- The right hand of a toy robot: a closed mitten with a thumb toward the body. It lights up from inside, and grips nothing.
- Datum: centre of the forearm's front face; distances forward from there.
- Forearm wall: 1.9 mm thick, with a rounded opening of 15.4 × 12.4 mm. The forearm closes round the hand in two halves, split level.
- Behind the wall is a free slot 2.0 mm long, then a rib 6.8 mm wide that holds the lamp.
- Lamp: 3 mm LED on the centre line, its tip 0.6 mm behind the face, shining forward.
- A child may pull the hand with 90 N; it must not come out or turn in the wrist.
- 100,000 a year.

Light has to reach the fingertips, so the mitten is hollow and moulded in clear green ABS. The hollow opens at the wrist, where the lamp shines in, and tapers forward so that its core can be drawn out. It stops about 2 mm short of the fingertips.

The core can't turn into the thumb. That stays solid, and I flatten it to 4.2 mm so that it isn't a thick lump that sinks as it cools.

The neck is 15.2 × 12.2 mm, a rounded oblong, so the hand can't turn in the opening. A flange 1.6 mm thick and 8.4 mm wide stands 1 mm above and below the neck and drops into the slot when the forearm closes. A 90 N pull shears two sections of about 7.9 × 1.6 mm, which is 3.6 MPa.

A raised cuff runs round the hand just ahead of the wrist. The hand ends 24.7 mm in front of the forearm.

The model, in FreeCAD:

```python
"""Right mitten. It points to -y, with z up. The origin is on the shoulder axis, in the robot's centre plane;
the centre of the forearm's front face lies at (-75.8, -35.6, 0). The sizes below are the left hand's, which is mirrored at the end."""

import math
import FreeCAD as App
import Part
from FreeCAD import Vector

UPPER, LOWER = 1, -1
PLAY = 0.2
WRIST = 35.6
WRIST_X = 75.8
MITTEN_ROWS = [(WRIST + PLAY, 67.4, 84.2, 7.4, 6.8), (40, 67, 84.8, 7.4, 6.2), (46, 66.4, 85.8, 6.6, 5.3), (53, 66.9, 86, 5.4, 5.1),
               (57.2, 68.9, 84.8, 4.2, 4.6), (59.4, 71.8, 82.4, 2.7, 3.2), (60.3, 75.2, 79.2, 0.9, 1.1)]  # forward, x from and to, height above and below
MITTEN_CORE = [(20, 69.2, 82.4, 5, 5), (32, 69.4, 82.2, 4.8, 4.8), (46, 69.9, 82, 4.5, 3.6), (53, 70.6, 81.8, 3.5, 3.3), (56.4, 72.4, 81.4, 2.5, 2.6),
               (58.2, 75, 80.2, 1.2, 1.4)]
MITTEN_CUFF = [(36.1, -0.3), (36.7, 0.6), (39.4, 0.7), (40.6, -1)]  # forward, and how far it stands out
THUMB, THUMB_R = ((70, -40.6), (63.4, -49.4)), 3.2
THUMB_THICK = 4.2  # no core reaches into the thumb, so it is flattened
MITTEN_NECK, MITTEN_FLANGE = (7.6, 6.1), (31.9, 33.5)


def slope(degrees):
    return math.tan(math.radians(degrees))


def outline(points, forward):
    """A closed wire of lines and arcs, around the wrist's axis."""
    spots = [Vector(WRIST_X + p[0], -forward, p[1]) for p in points]
    edges, count = [], len(points)
    for k in (k for k in range(count) if len(points[k]) == 2):
        if len(points[(k + 1) % count]) == 3:
            edges.append(Part.Arc(spots[k], spots[(k + 1) % count], spots[(k + 2) % count]).toShape())
        else:
            edges.append(Part.LineSegment(spots[k], spots[(k + 1) % count]).toShape())
    return Part.Wire(edges)


def prism(points, start, end):
    """The outline at start, drawn forward to end."""
    return Part.Face(outline(points, start)).extrude(Vector(0, start - end, 0))


def spline(points, first, last):
    """The smooth cubic through the points at parameters 0, 1, 2 and so on, with the given derivatives at its ends."""
    end = len(points) - 1
    ways = [first, *((points[k + 1] - points[k - 1]) * 0.5 for k in range(1, end)), last]
    for _ in range(40):  # settles on equal curvature on both sides of each point
        for k in range(1, end):
            ways[k] = ((points[k + 1] - points[k - 1]) * 3 - ways[k - 1] - ways[k + 1]) * 0.25
    inner = [points[k] * 2 - points[k + 1] + (ways[k] * 2 + ways[k + 1]) * (1 / 3) for k in range(1, end)]
    poles = [points[0], points[0] + first * (1 / 3), *inner, points[-1] - last * (1 / 3), points[-1]]
    curve = Part.BSplineCurve()
    curve.buildFromPolesMultsKnots(poles, [4] + [1] * (end - 1) + [4], [float(k) for k in range(end + 1)], False, 3)
    return curve.toShape()


def arch(place, a0, a1, apex, depth, n0, n1):
    """One section of a sculpted half: from a0 over the apex to a1, with fullness n0 and n1 on either side and draft at both feet."""
    fine, steps = [], 200
    for k in range(steps + 1):
        t = math.pi * k / steps
        foot, n = (a0, n0) if 2 * k < steps else (a1, n1)
        rise = abs(math.sin(t)) ** (2 / n) if 0 < k < steps else 0
        reach = abs(foot - apex) - slope(1.5) * depth * rise
        fine.append(place(apex + math.copysign(reach, foot - apex) * abs(math.cos(t)) ** (2 / n), depth * rise))
    run = [0]
    for a, b in zip(fine, fine[1:]):
        run.append(run[-1] + (b - a).Length)
    points = [fine[0]]
    for k in range(1, 14):
        s = run[-1] * k / 14
        i = sum(r <= s for r in run) - 1
        points.append(fine[i] + (fine[i + 1] - fine[i]) * ((s - run[i]) / (run[i + 1] - run[i])))
    points.append(fine[-1])
    ways = [(place(math.copysign(slope(1.5), a1 - a0), way) - place(0, 0)) * (run[-1] / 14) for way in (1, -1)]
    return spline(points, *ways)


def even(rows, count):
    """Rows at even steps, on curves that pass through the given ones and never overshoot them."""
    steps = [math.hypot(b[0] - a[0], max(abs(v - u) for u, v in zip(a[1:], b[1:]))) for a, b in zip(rows, rows[1:])]
    rates = [[(v - u) / h for u, v in zip(a, b)] for a, b, h in zip(rows, rows[1:], steps)]
    slopes = [rates[0], *([2 * p * q / (p + q) if p * q > 0 else 0 for p, q in zip(a, b)] for a, b in zip(rates, rates[1:])), rates[-1]]
    out = []
    for i in range(count):
        s, k = i * sum(steps) / (count - 1), 0
        while k < len(steps) - 1 and s > steps[k]:
            s, k = s - steps[k], k + 1
        t, h = s / steps[k], steps[k]
        out.append([(1 + 2 * t) * (1 - t) ** 2 * a + t * (1 - t) ** 2 * h * p + t * t * (3 - 2 * t) * b + t * t * (t - 1) * h * q
                    for a, b, p, q in zip(rows[k], rows[k + 1], slopes[k], slopes[k + 1])])
    return out


def other_hand(shape):
    return shape.mirror(Vector(0, 0, 0), Vector(1, 0, 0))


def rounded_oblong(half, high, r):
    """Drafted from its middle line both ways."""
    c, top = r * (1 - math.sqrt(0.5)), half - 0.15
    quarter = [(half, 0), (top, high - r), (top - c, high - c, "arc"), (top - r, high)]
    upper = quarter + [(-p[0], *p[1:]) for p in quarter[::-1]]
    return upper + [(p[0], -p[1], *p[2:]) for p in upper[-2:0:-1]]


def mitten_section(u, x0, x1, above, below, n=2.5):
    return Part.Wire([arch(lambda a, d: Vector(a, -u, s * d), x0, x1, (x0 + x1) / 2, high, n, n) for s, high in ((UPPER, above), (LOWER, below))])


def mitten_core():
    """The hollow that the lamp shines into"""
    return Part.makeLoft([mitten_section(*row) for row in MITTEN_CORE], True, True)


def thumb():
    root, tip = (Vector(*p, -THUMB_THICK / 2) for p in THUMB)
    along = (tip - root).normalize() * THUMB_R
    side = Vector(-along.y, along.x, 0)
    slot = Part.Wire([
        Part.LineSegment(root + side, tip + side).toShape(),
        Part.Arc(tip + side, tip + along, tip - side).toShape(),
        Part.LineSegment(tip - side, root - side).toShape(),
        Part.Arc(root - side, root - along, root + side).toShape(),
    ])
    digit = Part.Face(slot).extrude(Vector(0, 0, THUMB_THICK))
    return digit.makeFillet(THUMB_THICK / 2 - 0.1, [e for e in digit.Edges if abs(e.CenterOfMass.z) > 1])


def make_left_mitten():
    mitten = Part.makeLoft([mitten_section(*row) for row in even(MITTEN_ROWS, 16)], True, False, False, 8)
    _, x0, x1, above, below = MITTEN_ROWS[0]
    cuff = Part.makeLoft([mitten_section(u, x0 - out, x1 + out, above + out, below + out) for u, out in MITTEN_CUFF], True, True)
    neck = prism(rounded_oblong(*MITTEN_NECK, 4.4), MITTEN_FLANGE[0], WRIST + 1)
    flange = prism(rounded_oblong(MITTEN_NECK[0] - 3.4, MITTEN_NECK[1] + 1, 1.5), *MITTEN_FLANGE)
    for shape in (cuff, thumb(), neck, flange):
        mitten = mitten.fuse(shape).removeSplitter()
    return mitten.cut(mitten_core()).removeSplitter()


result = other_hand(make_left_mitten())
Part.show(result)
```
